An air cylinder swings a beam through this crank. The user sets the angle by moving the crank pin, and that must not shift the beam's home position.

Datum: the shaft's axis and its shoulder, with outboard positive.

- Shaft seat 25 in diameter, 21 long from the shoulder. An 8 mm wide key stands 3 proud on the cylinder's side, centred 10 out. A 38 mm washer draws the crank on.
- The cylinder's tail pivot lies 373 mm from the shaft's axis. Retracted, the cylinder measures 286 between pivots.
- The pin is fixed by an M10 screw anywhere from 28 to 100 mm to either side of the line between shaft and tail pivot. Its 22 mm seat lies 9 out; the cylinder pulls in a plane 21 inboard.
- Cylinder force up to 870 N, also when stalled.
- No play on the shaft.
- 600 a year.

Home is where the cylinder is fully in, so every pin position must lie 286 mm from the tail pivot. That fixes the slot as an arc of 286 radius about that pivot. It is 10.5 wide for the M10 screw and reaches 100 mm to each side.

The shape is a broad fan, which suits a sand casting in A356 with the bore, slot and faces machined. The band round the slot is 32 wide and 13 thick. A 10 mm web spreads along the band right to the slot's ends, because a cylinder stalled there would bend whatever band stood free beyond it.

The casting is heat-treated to T6 before it is machined. With the pin at 100 mm, a stall at home bends the web's neck under the hub, 39 wide and 10 thick, by 103 N m in its plane and, as the cylinder acts 38 mm inboard of the web's middle, by 31 N m across it. Together that is about 90 MPa. As cast, A356 yields at about 85 MPa; in T6 it holds 165.

T6 alone is not enough at the slot's end. The strip between slot and hub takes nearly all the twist there, as the strip on the slot's other side hangs only from the slot's ends. The cylinder acts 36.5 mm inboard of the band's middle, so a stall twists the strip by up to 32 N m. With a web that ran out into the band about 80 mm from the middle, the strip beyond would be 10.75 wide and 13 thick. That gives about 95 MPa in shear, which is where T6 yields. The web therefore stands at least 15 mm out of the band, toward the shaft, right to the slot's end. The strip is thus about 26 wide, and the twist gives under 50 MPa.

The hub is 54 in diameter and 22 long, 1 mm more than the shaft's seat, so the washer clamps it. A key alone would let the crank rock at each reversal. The hub is therefore slit 3.2 wide through a 40 mm lug, and an M6 pinch screw closes it on the shaft.

CAD program (CadQuery, mm):

```python
"""Crank, cast in A356 and heat-treated to T6. The shaft's axis is x, with the shoulder at x = 119 and outboard toward +x; the tail pivot lies at z = -373."""

import math
import cadquery as cq

CLEAR = {3: 3.4, 4: 4.5, 5: 5.5, 6: 6.6, 8: 9, 10: 11}
SINK = {4: 8, 5: 10, 6: 11, 8: 14}  # counterbores for socket heads
DRAFT, STOCK = 1.2, 2  # castings: draft angle, machining stock
AXIS_Z = 535  # height of the shaft's axis; TAIL_Z is the tail pivot's, and only their difference counts
CRANK_KEY = (8, 7, 18)
TAIL_Z = 162
CRANK_SEAT_D = 25
CRANK_X, CRANK_ARC_X, CRANK_WEB_X = (119, 141), 128, 131
HUB_KEYWAY = 3.3
CRANK_HUB_D, CRANK_LUG, PINCH_Z, PINCH_SEAT_Y = 54, (40, 47), 33, -13
CRANK_BAND, CRANK_SLOT, CRANK_REACH = 32, 10.5, 100
SWING_PINS = 286
SLIT = 3.2

# The flask's parting plane, facing the shoulder, with z up
PARTING_X = CRANK_X[1] + STOCK
PARTING = cq.Plane(origin=(PARTING_X, 0, 0), xDir=(0, -1, 0), normal=(-1, 0, 0))


def block(x, y, z):
    """A box between two values on each axis."""
    size = [b - a for a, b in (x, y, z)]
    return cq.Workplane("XY").box(*size, centered=False).translate((x[0], y[0], z[0]))


def span(centre, size):
    return centre - size / 2, centre + size / 2


def drafted(wire, end):
    """A closed outline on the parting plane, lofted with draft to that x."""
    depth = PARTING_X - end
    narrowed = wire.offset2D(-depth * math.tan(math.radians(DRAFT)), "intersection")[0]
    far = narrowed.moved(cq.Location(cq.Vector(-depth, 0, 0)))
    return cq.Workplane(obj=cq.Solid.makeLoft([wire, far]))


def crank_arc(width):
    """A band about the cylinder's tail pin, so that the crank pin can be moved without changing the home position."""
    reach = math.asin(CRANK_REACH / SWING_PINS)
    inner, outer = span(SWING_PINS, width)

    def at(radius, angle, beyond=0):
        return (
            radius * math.sin(angle) + beyond * math.cos(angle),
            TAIL_Z - AXIS_Z + radius * math.cos(angle) - beyond * math.sin(angle),
        )

    return (
        cq.Workplane(PARTING)
        .moveTo(*at(outer, -reach))
        .threePointArc(at(outer, 0), at(outer, reach))
        .threePointArc(at(SWING_PINS, reach, width / 2), at(inner, reach))
        .threePointArc(at(inner, 0), at(inner, -reach))
        .threePointArc(at(SWING_PINS, -reach, -width / 2), at(outer, -reach))
        .close()
    )


def crank_body():
    """The crank as moulded, about the swing axis; the flask parts at its outer face."""
    top = TAIL_Z - AXIS_Z + SWING_PINS

    # Hub and lug, with corners of 6 on the lug and 8 where it meets the hub
    r, w, h = CRANK_HUB_D / 2, CRANK_LUG[0] / 2, CRANK_LUG[1]
    blend_z = math.sqrt((r + 8) ** 2 - (w + 8) ** 2)
    hub_y, hub_z = (w + 8) * r / (r + 8), blend_z * r / (r + 8)
    hub = (
        cq.Workplane(PARTING)
        .moveTo(-w + 6, h)
        .lineTo(w - 6, h)
        .tangentArcPoint((w, h - 6), relative=False)
        .lineTo(w, blend_z)
        .tangentArcPoint((hub_y, hub_z), relative=False)
        .threePointArc((0, -r), (-hub_y, hub_z))
        .tangentArcPoint((-w, blend_z), relative=False)
        .lineTo(-w, h - 6)
        .tangentArcPoint((-w + 6, h), relative=False)
        .close()
    )

    # Half the web's outline; it stands at least 15 out of the band right to the slot's end
    half = [(22, -8), (18, top + 32), (CRANK_REACH + 12, top + 18), (CRANK_REACH + 12, top - 13)]
    web = (
        cq.Sketch()
        .polygon([*half, *((-y, z) for y, z in half[::-1]), half[0]])
        .vertices(">>Y[-3]")
        .fillet(8)
        .reset()
        .vertices(">>Y[-2]")
        .fillet(23)
        .reset()
    )
    web_wire = web.faces().val().outerWire().moved(cq.Location(PARTING))

    # The sharp inside edges of a casting, where its pattern gets a fillet
    x0, x1 = CRANK_WEB_X - 0.5, PARTING_X - 1
    inside_corners = (
        cq.selectors.BoxSelector((x0, -1, -90), (CRANK_WEB_X + 0.5, 1, -20))  # web's face to hub and band
        + cq.selectors.BoxSelector((CRANK_WEB_X + 1, -25, -20), (x1, 25, -10))  # web's sides to hub
        + cq.selectors.BoxSelector((x0, 105, -97), (x1, 115, -88))  # web to the band's ends
        + cq.selectors.BoxSelector((x0, -115, -97), (x1, -105, -88))
    )
    return (
        drafted(hub.val(), CRANK_X[0] - STOCK)
        .union(drafted(crank_arc(CRANK_BAND).val(), CRANK_ARC_X - STOCK))
        .union(drafted(web_wire, CRANK_WEB_X))
        .edges(inside_corners)
        .fillet(4)
    )


def make_crank():
    seat_r, lug_y = CRANK_SEAT_D / 2, CRANK_LUG[0] / 2
    bore = (
        cq.Workplane("XY", origin=(CRANK_X[0], 0, 0))
        .polyline([(0, 0), (0, seat_r + 1), (1, seat_r), (30, seat_r), (30, 0)])
        .close()
        .revolve(360, (0, 0, 0), (1, 0, 0))
    )
    pinch = (
        cq.Workplane("XY", origin=(sum(CRANK_X) / 2, 0, PINCH_Z))
        .polyline(
            [
                (0, -lug_y - 1),
                (SINK[6] / 2, -lug_y - 1),
                (SINK[6] / 2, PINCH_SEAT_Y),
                (CLEAR[6] / 2, PINCH_SEAT_Y),
                (CLEAR[6] / 2, 0),
                (3, 0),
                (3, lug_y + 1),
                (0, lug_y + 1),
            ]
        )
        .close()
        .revolve(360, (0, 0, 0), (0, 1, 0))
    )
    return (
        crank_body()
        .intersect(block(CRANK_X, (-150, 150), (-150, 150)))
        .cut(block((CRANK_X[0], CRANK_ARC_X), (-150, 150), (-150, -40)))
        .cut(crank_arc(CRANK_SLOT).extrude(30))
        .cut(bore)
        .cut(block(CRANK_X, span(0, CRANK_KEY[0]), (-seat_r - HUB_KEYWAY, 0)))  # keyway
        .cut(block(CRANK_X, span(0, SLIT), (0, CRANK_LUG[1] + 1)))
        .cut(pinch)
    )


result = make_crank()
```
